The lid seals a panel socket and carries a hand-turned locking ring. Datum: sealing lip z = 0, socket axis, y toward the hinge.

- Lip: radius 29 to 30.4, with an 8 mm wide keyway lobe centred at y -29.3. Sponge, 3 mm thick, squeezed to 1.8 mm.
- Hinge: 4 mm pin at y 45.5, z -18.5, between cheeks 24.1 mm apart. Opens 115° onto a stop, the end of the hinge bracket's back wall: a flat 4.6 mm from the pin's axis, facing midway between +y and +z.
- The arm must pass between a barrel of 32 mm radius and the ring's 39.5 mm radius bore, then under the ring's rim at z -8.5.
- The ring turns on a hub in its 24.1 mm radius hole and presses at radius 31, z 6.3. Unlocked, it must hold its position, with one lug against the arm and both clear of the barrel's ramps. A pip inside its skirt then stands 16° from x toward y and reaches in to radius 38.5. The ring locks clockwise, seen from the front.
- A cap at z 10.7 keeps the ring on, with four barbs at 45°, reaching radius 22.8 and hooking at z 5.4.
- Closing spring: coil 8 mm across, 13.5 mm long, round the pin, with a straight leg, 8.5 mm long, that presses the arm shut.
- 50 N on the open rim.
- 50,000 a year.

A spring finger and a loaded arm in one piece call for a tough plastic: PA6, injection moulded, with slides for the hub's windows and the hinge bore.

- A 2.5 mm brim backs the sponge, and a 53 mm boss centres it.
- The arm lies between radius 32.3 and 39, where barrel and ring leave room. It is 24 mm wide, with 4.5 mm side plates round a channel that is 14.4 mm wide at the spring. Two ribs and a cross wall box its elbow against the 50 N knock.
- Its heel is cut to lie flat on the stop at 115°.
- A raised track at radius 31 takes the ring's pressure close to the lip's own radius.
- The 48 mm hub is hollow, and four windows catch the cap's barbs and keep the cap from turning.
- A curved finger, 2.4 mm wide, clicks against the ring and holds it unlocked.

CAD program (build123d, mm):

```python
"""Lid."""

from math import cos, radians, sin, tan
from build123d import *

DRAFT = 0.6
WALL = 2.5
RIB_T = 2
PLAY = 0.25
BORE_D = 58
KEY_D = 8
KEY_Y = -29.3
LIP_Z = 41.5
FLANGE = 75.5
HINGE = Vector(45.5, 23)
OPEN = 115
BOSS_R = 4.8
BACK_ANGLE = 45
PIN_D = 4
ARM_W, ARM_IN, ARM_OUT, ARM_T, KNUCKLE_R, HEEL, STOP_R, WEB_ANGLE, WEB_FROM = 24, 32.3, 39, 4.9, 4.3, 4.6, 7.5, 144, 6.5
ELBOW_Z, ELBOW_R, ROOT_R, ARM_WEB, ARM_RIB_T, ARM_RIB_PITCH, FLARE_Y, FLARE_W, FLARE_H = -11, 4, 1.2, 4, 3.2, 5.4, 27, 38, 7
BEVEL_H, BEVEL_ANGLE = 4, 137  # a plug's ring slides under this bevel and lifts the lid
WIRE = 1
COIL_R = 3.5
GASKET_T, SQUEEZE, GASKET_SEAT_D, GASKET_MARGIN = 3, 1.2, 53, 2.4  # ring and ramps give back a quarter of the squeeze
LID_R, LID_T, HUB_R, HUB_BORE_R, TRACK_W = 33.5, 4.5, 24, 22.3, 1.5
HOOK_ARC = 22
SNAP_Z = 5.4
BARB = 0.6
DETENT_R = 36.8
DETENT_T = 2.4
DETENT_ARC = 26
PIP_R = 1.8
DETENT_NOSE_R = 37.3
CAP_Z = 10.7
RIM_Z = -8.5
WING_R = 45
COLLAR_R = 31
FLOAT = 0.1
BOTTOM = (Align.CENTER, Align.CENTER, Align.MIN)
LID_Z = GASKET_T - SQUEEZE
BRIM_TOP, LID_TOP = LID_Z + WALL, LID_Z + LID_T


def way(angle, length=1):
    return Vector(length * cos(radians(angle)), length * sin(radians(angle)))


def at_y(point, angle, y):
    """In the hinge's side view: where a line from point, at that angle, reaches y."""
    return point + way(angle, (y - point.X) / cos(radians(angle)))


def peg(d, base, tip, mode=Mode.ADD, lean=DRAFT):
    """Adds or cuts a drafted round form, d across at height base and narrowing toward tip."""
    length = abs(tip - base)
    with Locations(Location((0, 0, base), (0 if tip > base else 180, 0, 0))):
        Cone(d / 2, d / 2 - length * tan(radians(lean)), length, align=BOTTOM, mode=mode)


def keyed_outline(margin):
    """The bore with its keyway, grown by margin."""
    with BuildSketch() as outline:
        Circle(BORE_D / 2 + margin)
        with Locations((0, KEY_Y)):
            Circle(KEY_D / 2 + margin)
    return outline.sketch


LID_HINGE = HINGE - Vector(0, LIP_Z)
ARM_ANGLE = BACK_ANGLE + OPEN  # wide open, the arm's heel lies flat on the end of the bracket's back wall
ARM_HEEL = LID_HINGE + way(ARM_ANGLE - 90, STOP_R) - way(ARM_ANGLE, HEEL)
ARM_FRONT = [(ARM_HEEL.X, ELBOW_Z), (ARM_OUT + ELBOW_R, ELBOW_Z), (ARM_OUT + ELBOW_R, LID_TOP)]
ARM_FLOOR = LID_HINGE + way(WEB_ANGLE + 90, COIL_R + WIRE / 2)
FLOOR_EDGE = ARM_FLOOR + way(WEB_ANGLE, WEB_FROM)
CROSS_WALL = [at_y(ARM_FLOOR + Vector(0, 2 * WIRE), WEB_ANGLE, y) for y in (FLOOR_EDGE.X + 0.3, HINGE.X - COIL_R - WIRE)]
ARM_CORES = [(side * (ARM_W - ARM_T - 1) / 2, FLARE_Y + FLARE_H) for side in (1, -1)]


def round_arm():
    """The room outside the arm in which the ring turns."""
    with BuildPart() as room:
        with BuildSketch(Plane.XZ):
            Polygon((ARM_OUT, ELBOW_Z), (WING_R, ELBOW_Z), (WING_R, LID_TOP), (ARM_OUT - 3, LID_TOP), (ARM_OUT - 0.2, LID_TOP - 3), align=None)
            fillet(vertices().sort_by_distance((ARM_OUT, ELBOW_Z))[0], ELBOW_R)
        revolve(axis=Axis.Z)
    return room.part


def arm_channel():
    """The room for the spring between the arm's side plates, less two ribs and a cross wall that box the elbow. Its floor carries the spring's leg."""
    corner = at_y(ARM_FLOOR, WEB_ANGLE, ARM_IN)
    back, front = CROSS_WALL
    deep, far = LID_HINGE.Y - 2 * BOSS_R, HINGE.X + 2 * BOSS_R
    with BuildPart() as channel:
        with BuildSketch(Plane.XY.offset(deep)):
            with Locations((0, HINGE.X)):
                Rectangle(ARM_W - 2 * ARM_T, FLANGE / 2)
        extrude(amount=CAP_Z - deep, taper=-DRAFT)
        with BuildSketch(Plane.XY.offset(deep)):
            with GridLocations(ARM_RIB_PITCH, 0, 2, 1):
                Rectangle(ARM_RIB_T, 2 * back.X + 1)
        extrude(amount=CAP_Z - deep, taper=DRAFT, mode=Mode.SUBTRACT)
        with BuildSketch(Plane.YZ):
            Polygon((corner.X, CAP_Z), corner, FLOOR_EDGE, (back.X, deep), (far, deep), (far, CAP_Z), align=None)
            Polygon(back, front, (front.X - 0.1, RIM_Z), (back.X + 0.1, RIM_Z), align=None, mode=Mode.SUBTRACT)
        extrude(amount=ARM_W, both=True, mode=Mode.INTERSECT)
        peg(2 * (ARM_IN + ARM_WEB + 0.2), deep, CAP_Z + 1, Mode.SUBTRACT)
    return channel.part


def hook_windows(top):
    """Two lanes across the lid's brim, which open four windows in its hub. They take the cap's barbs and keep it from turning."""
    near, far = way(45 - HOOK_ARC / 2, HUB_BORE_R).Y - FLOAT, way(45 + HOOK_ARC / 2, HUB_BORE_R + BARB).Y + FLOAT
    with BuildPart() as lanes:
        with Locations((0, 0, BRIM_TOP)), GridLocations(0, near + far, 1, 2):
            Box(2 * FLANGE, far - near, top - BRIM_TOP, align=BOTTOM)
    return lanes.part


with BuildPart() as lid:
    # Hinge arm, curved to pass between barrel and ring
    under = LID_HINGE + way(ARM_ANGLE + 90, KNUCKLE_R - 0.1)
    with BuildSketch(Plane.YZ):
        Polygon((BORE_D / 2, LID_TOP), at_y(under, ARM_ANGLE, BORE_D / 2), under, LID_HINGE - way(ARM_ANGLE, HEEL), ARM_HEEL, *ARM_FRONT, align=None)
        with Locations(Pos(at_y(under, ARM_ANGLE, ARM_IN)) * Pos(0, BEVEL_H)):
            Rectangle(ARM_W, ARM_W, BEVEL_ANGLE, (Align.CENTER, Align.MIN), Mode.SUBTRACT)
        with Locations(LID_HINGE):
            Circle(KNUCKLE_R)
            Circle((PIN_D + PLAY) / 2, mode=Mode.SUBTRACT)
    extrude(amount=ARM_W, both=True)
    with BuildSketch(Plane.XY.offset(LID_TOP)):
        Rectangle(ARM_W, 2 * FLANGE)
    extrude(amount=-LIP_Z, taper=DRAFT, mode=Mode.INTERSECT)
    with BuildSketch(Plane.XZ):
        Polygon((0, under.Y), (ARM_IN + PLAY, under.Y), (ARM_IN, LID_Z), (0, LID_Z), align=None)
        fillet(vertices().sort_by_distance((ARM_IN, LID_Z))[0], ROOT_R)
    revolve(axis=Axis.Z, mode=Mode.SUBTRACT)
    add([round_arm(), arm_channel()], mode=Mode.SUBTRACT)
    # Brim with a flare into the arm
    with BuildSketch(Plane.XY.offset(BRIM_TOP)) as brim:
        Circle(LID_R)
        add(keyed_outline(GASKET_MARGIN + 0.8))
        with Locations((0, FLARE_Y)):
            Trapezoid(FLARE_W, FLARE_H, 45, align=(Align.CENTER, Align.MIN))
        # A spring finger, whose nose keeps the unlocked ring where its lugs pass the ramps
        SlotArc(Edge.make_circle(DETENT_R, start_angle=-DETENT_ARC / 2, end_angle=DETENT_ARC / 2), DETENT_T)
        with PolarLocations(LID_R, 1, -DETENT_ARC / 2):
            SlotOverall(2 * (DETENT_R - LID_R) + DETENT_T - FLOAT, 1.5 * DETENT_T)
        with PolarLocations(DETENT_NOSE_R, 1, DETENT_ARC / 2):
            Circle(PIP_R)
    extrude(amount=-WALL)
    # Track for the ring's collar, and a pad that ties the arm to the hub
    with BuildSketch(Plane.XY.offset(BRIM_TOP)):
        add(brim.sketch)
        split(bisect_by=Plane.XZ.offset(-way(45, HUB_R).Y), keep=Keep.BOTTOM)
        with BuildSketch():
            Circle(COLLAR_R + TRACK_W / 2)
            Circle(COLLAR_R - TRACK_W / 2, mode=Mode.SUBTRACT)
    extrude(amount=LID_TOP - BRIM_TOP)
    add(hook_windows(LID_TOP), mode=Mode.SUBTRACT)
    with Locations(ARM_CORES):  # cored where pad and side plates meet
        peg(RIB_T, LID_TOP, 0, Mode.SUBTRACT, lean=1)
    # Gasket boss and hollow hub
    peg(GASKET_SEAT_D, LID_Z, 0)
    peg(2 * HUB_R, LID_Z, CAP_Z)
    peg(2 * HUB_BORE_R, CAP_Z, WALL, Mode.SUBTRACT)
    add(hook_windows(SNAP_Z + FLOAT), mode=Mode.SUBTRACT)

result = lid.part
```
